Needed: the plate that closes a small robot motor and carries brake and electronics. Heights in mm from its seat on the housing; angles from the side port.

- Housing: bore 50.05; M3 threads at radius 28, at 23°, 143°, 263°. Hexagon posts, 5.5 across flats, pass at radius 29, at 60°, 180°, 300°.
- Shaft bearing: 26 outside, from -1.5 to 3.5. A wave spring, 1 high when fitted, pushes it toward the motor with 65 N.
- Circuit board: underside at 21, located by three 4 mm shoulder screws with M3 ends, radius 28, at 43°, 163°, 283°.
- Brake catch: slides on a 5 mm pin at radius 25, at 240°, and takes knocks of 10 N and more. Its spring is 9.6 inside.
- A brake star of 21 radius turns between 11 and 14.
- Two wire bundles need tying on the port side at height 15.

15,000 a year.

So many posts on one thin plate would waste bar, so it is die-cast in A380. Seat face, pilot and bearing pocket are then turned in one chucking, and the pillars are reamed from the pilot. That puts shaft, board and encoders on one axis.

A 50 mm pilot enters the housing by 1.5 mm. The plate is 3 mm thick; a boss gives the bearing 2.5 mm of wall, and a lip above it backs the wave spring.

Three lugs each carry a screw and, beside it, an 18 mm pillar, so the board's load goes straight to the housing. The pillars taper from 7.6 to 6.8 mm and stay 3 mm clear of the star. Flats at 25.5 mm from the axis let the hexagon posts pass.

The catch pin is pressed through plate and boss, 7.6 mm in all, which holds it upright against knocks. The boss also centres the spring. Two 4 mm posts, 14.5 mm high, take the wires' ties.

The model, in build123d:

```python
"""Small rear plate. Its seat on the housing lies at z = 3.5, so the brief's heights are z - 3.5; the side port is toward +x."""

from math import cos, radians, sin, tan
from types import SimpleNamespace
from build123d import *

class Sizes(SimpleNamespace):
    """A named set of sizes."""
    __hash__ = object.__hash__


PITCH = {1.6: 0.35, 2.5: 0.45, 3: 0.5, 4: 0.7, 5: 0.8, 6: 1, 8: 1.25}
CLEARANCE = {1.6: 1.8, 2.5: 2.7, 3: 3.4, 4: 4.5, 5: 5.5, 6: 6.6}
LEAD_IN = 0.5
TIGHT = 0.02  # taken off the reamed hole of a pressed pin
FLOAT = 0.02  # play of a ball bearing's outer ring, of the brake hub and of a shoulder screw
STOCK, GRAVITY_STOCK = 0.5, 1.2  # on the machined faces of pressure and gravity die castings
CORE_DRAFT = 1.3
THROAT_R = 40
COLLAR_R = 36
TRACK_R = 56.5
LARGE = Sizes(
    name="Large", r=58, port_r=56, port=62, end=64, track_r=TRACK_R, blend=5, rim=37, wall=3, throat=THROAT_R, stock=GRAVITY_STOCK,
    cap_top=69, cap_round=20, cap_post=45,
    gear=25, gear_r=55, spline_r=42.5, pitch_r=32, race_r=43, gear_face=-59, spline=9.5, ring_face=-49, brim=3, seat=-26,
    bolts=12, bolt=4, bolt_r=51, bolt_length=30, out_r=36, out_length=12, out_grip=6,
    bulkhead=7, seal=(32, 42, 5), bearing=6805, bearing_size=(25, 37, 7), inner_ring=28.8, preload_strip=0.6, cam_bore=28,
    motor_torque=1.85, gear_average=140, peak=150, stator=80, stack=20, winding=5, stator_bore=58, stator_rim=2, rotor_bore=46, sleeve_r=44, shaft_bore=20,
    tube=16, tube_bore=13, tube_seat=7, tube_seal=(16, 22, 3), tube_bearing=6802, journal=15, guard_bore=24, tube_ring=17.9,
    plate=4, plate_r=46, post_r=47, pillar=49, plate_screw=38, catch_r=31, tie_posts=((42.5, -10),),
    hub=30, hub_flange=40, friction=40, brake_strip=0.5, clip=(1.5, 28.6, 3.5, 5, 4.2), magnet=(19.5, 34.5), read_r=13.5,
    board_r=51, board_flat=44, bridge_r=22, socket_r=31, port_sockets=((26, -25), (35, -28), (27.85, 0)))
SMALL = Sizes(
    name="Small", r=37.5, port_r=37, port=46.5, end=44.7, track_r=COLLAR_R, blend=4.5, rim=26, wall=2.5, throat=31.5, stock=STOCK,
    cap_top=54, cap_round=10, cap_post=40,
    gear=14, gear_r=35, spline_r=25, pitch_r=17.8, race_r=26.5, gear_face=-45, spline=6.5, ring_face=-36.5, brim=2.5, seat=-21.5,
    bolts=8, bolt=3, bolt_r=32, bolt_length=20, out_r=22, out_length=12, out_grip=7,
    bulkhead=5, seal=(22, 28, 4), bearing=6803, bearing_size=(17, 26, 5), inner_ring=19.9, preload_strip=0.4, cam_bore=19,
    motor_torque=0.25, gear_average=14, peak=28, stator=50, stack=8, winding=4, stator_bore=35, stator_rim=1.6, rotor_bore=26, sleeve_r=27.5, shaft_bore=12,
    tube=10, tube_bore=8, tube_seat=4.5, tube_seal=(10, 14, 3), tube_bearing=6800, journal=10, guard_bore=19, tube_ring=12.9,
    plate=3, plate_r=28, post_r=29, pillar=43, plate_screw=23, catch_r=25, tie_posts=((25, -4.5), (25, 4.5)),
    hub=22, hub_flange=32, friction=30, brake_strip=0.25, clip=(1.2, 21, 2.8, 4.2, 3.6), magnet=(15, 29), read_r=11.25,
    board_r=33, board_flat=26, bridge_r=16.5, socket_r=22, port_sockets=((21.5, -13.5), (21.5, 10), (21.5, 0)))
TUBE_SOCKETS, SOCKET_SPREAD = 120, 25  # the sockets of the wires that pass the tube, from the port
for s in (LARGE, SMALL):
    s.floor = s.seat + s.bulkhead
    s.gear_thread = s.bulkhead + 1.5
    s.stack_z = s.floor + 1 + s.winding
    s.sleeve_top = s.stack_z + s.stack + s.winding + 3
    s.deck = s.sleeve_top + s.plate  # upper face of the rear plate
    s.front_bearing = s.gear_face - 1 - s.bearing_size[2]
    s.rear_bearing = s.sleeve_top - 1.5
    s.tube_z = s.front_bearing - 0.5 - s.tube_seat
    s.star_r = s.catch_r - 4
    s.sockets = {ref: (at, 90) for ref, at in zip(("J1", "J3", "J5"), s.port_sockets)}  # place and turn: power, data, motor
    for ref, side in (("J2", -1), ("J4", 0), ("J7", 1)):  # power, data, fused power
        s.sockets[ref] = (tuple(Vector(s.socket_r, 0).rotate(Axis.Z, TUBE_SOCKETS + side * SOCKET_SPREAD))[:2], TUBE_SOCKETS + 90)
POSTS = (60, 180, 300)  # the cap's standoffs and screws, from the port
for s in (LARGE, SMALL):  # beside each standoff stands a pillar of the rear plate, and beside that a screw of the plate
    s.pillars, s.plate_screws = ([first + a - POSTS[0] for a in POSTS] for first in (s.pillar, s.plate_screw))
LUG_R = 4.5
POST_ROOM = 3.5
CATCH_ANGLE = 240
PRELOAD_GAP = 1  # its wave spring holds the motor shaft on the front bearing, against the wave generator's pull toward the cap
CATCH_PIN = 5
CATCH_BOSS = 4.6
CATCH_BOSS_R = 4.6
CATCH_LUG_R = 6.3
BOARD_Z = 18
TIE_POST = 14.5
TIE_POST_R = 2
HEAT_WALL_X, THERMAL_PAD, TRANSISTOR, PAD_SQUEEZE = 36, (5, 43, 1.5), 1, 0.5  # under the large board's row of transistors
HEAT_WALL = BOARD_Z - TRANSISTOR - THERMAL_PAD[2] + PAD_SQUEEZE
SHOULDER = 4
PILLAR_R, PILLAR_BORE, PILLAR_THREAD = 3.4, 3, 10.5
GUARD_WALL = 2
for s in (LARGE, SMALL):
    s.cap_boss = s.cap_post - s.plate
    s.guard_r = s.guard_bore / 2 + GUARD_WALL
DOWN = (Align.CENTER, Align.CENTER, Align.MAX)


def slope(angle):
    return tan(radians(angle))


def polar(r, angle, z=0):
    return (r * cos(radians(angle)), r * sin(radians(angle)), z)


def C(size=LEAD_IN):
    """Marks a corner of an outline as chamfered."""
    return lambda corner: chamfer(corner, size)


def R(size):
    """Marks a corner of an outline as rounded."""
    return lambda corner: fillet(corner, size)


def outline(*points, plane=Plane.XZ):
    """A sketch through points (u, v), each with an optional C() or R(); on XZ it is a half section (r, z)."""
    with BuildSketch(plane) as sketch:
        with BuildLine():
            Polyline([p[:2] for p in points], close=True)
        make_face()
        for u, v, treat in (p for p in points if len(p) == 3):
            treat(sketch.vertices().sort_by_distance((u, v, 0))[0])
    return sketch.sketch


def turned(half_section):
    with BuildPart() as piece:
        revolve(half_section)
    return piece.part


def drill(d, depth):
    Cylinder(d / 2, depth, align=DOWN, mode=Mode.SUBTRACT)


def tap(d, depth):
    """A blind thread, with its core hole three pitches deeper."""
    drill(d, depth)
    drill(d - PITCH[d], depth + 3 * PITCH[d])


def pillars(s, z):
    return [polar(s.plate_r, a, z) for a in s.pillars]


def plate_screws(s, z):
    return [polar(s.plate_r, a, z) for a in s.plate_screws]


def plate_bore_points(s):
    """Points of the rear bearing's pocket, from its mouth up through the lip."""
    seat, lip = (s.bearing_size[1] + FLOAT) / 2, s.rear_bearing + s.bearing_size[2] + PRELOAD_GAP
    return [(seat, s.rear_bearing, C(0.3)), (seat, lip), (s.inner_ring / 2 + 1.2, lip), (s.inner_ring / 2 + 1.2, lip + 1.5)]


def plate_hub_section(s):
    boss, pilot, top = s.bearing_size[1] / 2 + 2.5, s.stator / 2, plate_bore_points(s)[-1][1]
    return outline(*plate_bore_points(s), (boss, top, R(1)), (boss + 0.3, s.deck, R(1)), (pilot, s.deck), (pilot, s.rear_bearing, C(0.3)))


def plate_outline(s):
    """Flats clear the cap's standoffs; each of three lugs carries a screw and a pillar."""
    with BuildSketch() as plate:
        Circle(s.plate_r)
        with PolarLocations(s.post_r, len(POSTS), POSTS[0]):
            Rectangle(2 * POST_ROOM, s.plate_r, mode=Mode.SUBTRACT)
        for screw, post in zip(plate_screws(s, 0), pillars(s, 0)):
            SlotCenterPoint((Vector(screw) + post) / 2, post, 2 * LUG_R)
        fillet([v for v in plate.vertices() if Vector(v).length < s.plate_r + 0.01], 1)
    return plate.sketch


def pillar(height):
    root, foot = PILLAR_R + BOARD_Z * slope(CORE_DRAFT), LUG_R - 0.2
    return turned(outline((0, -1), (foot, -1), (foot, 0), (root, 0, R(0.45)), (root - height * slope(CORE_DRAFT), height), (0, height)))


def peg(r, height, draft):
    return turned(outline((0, 0), (r, 0), (r - height * slope(draft), height, R(0.5)), (0, height)))


def heat_wall():
    """Takes the transistors' 3.6 W through a gap pad to the housing, for a rise of 20 K, and stands between the star and the wires."""
    lean = 2 * HEAT_WALL * slope(CORE_DRAFT)
    with BuildPart() as wall:
        with BuildSketch():
            RectangleRounded(THERMAL_PAD[0] + lean, THERMAL_PAD[1] + lean, 1.5)
        extrude(amount=HEAT_WALL, taper=CORE_DRAFT)
        with BuildSketch():
            RectangleRounded(THERMAL_PAD[0] + lean + 2, THERMAL_PAD[1] + lean + 2, 2.5)
        extrude(amount=-1)  # lies in the plate
        fillet(wall.faces().filter_by(Plane.XY).sort_by(Axis.Z)[1].inner_wires()[0].edges(), 0.8)
    return wall.part


def plate_bosses(s, stock=0):
    """What is cast on the rear plate: the board's pillars, the boss that holds the catch pin, the seat of its spring, posts for the wires' ties, and the heat wall."""
    return [*[Pos(at) * pillar(BOARD_Z + stock) for at in pillars(s, s.deck)],
            Pos(polar(s.catch_r, CATCH_ANGLE, s.deck)) * peg(CATCH_BOSS_R, CATCH_BOSS, 2 * CORE_DRAFT),
            Pos(polar(s.catch_r, CATCH_ANGLE, s.sleeve_top)) * peg(CATCH_LUG_R, s.plate, 2 * CORE_DRAFT),
            *[Pos(*at, s.deck) * peg(TIE_POST_R, TIE_POST, CORE_DRAFT) for at in s.tie_posts], *([Pos(HEAT_WALL_X, 0, s.deck) * heat_wall()] if s is LARGE else [])]


s = SMALL

with BuildPart() as plate:
    extrude(Pos(0, 0, s.sleeve_top) * plate_outline(s), s.plate, taper=CORE_DRAFT * 2)
    Hole(s.stator / 2 - 1)
    revolve(plate_hub_section(s))
    add(plate_bosses(s))
    with Locations(*plate_screws(s, s.deck)):
        Hole(CLEARANCE[3] / 2)
    with Locations(*pillars(s, s.deck + BOARD_Z)):
        tap(3, PILLAR_THREAD)
        drill(SHOULDER - 0.2, PILLAR_BORE + 0.5)
        drill(SHOULDER, PILLAR_BORE)
    with Locations(polar(s.catch_r, CATCH_ANGLE, s.deck)):
        Hole((CATCH_PIN - TIGHT) / 2)

result = plate.part
```
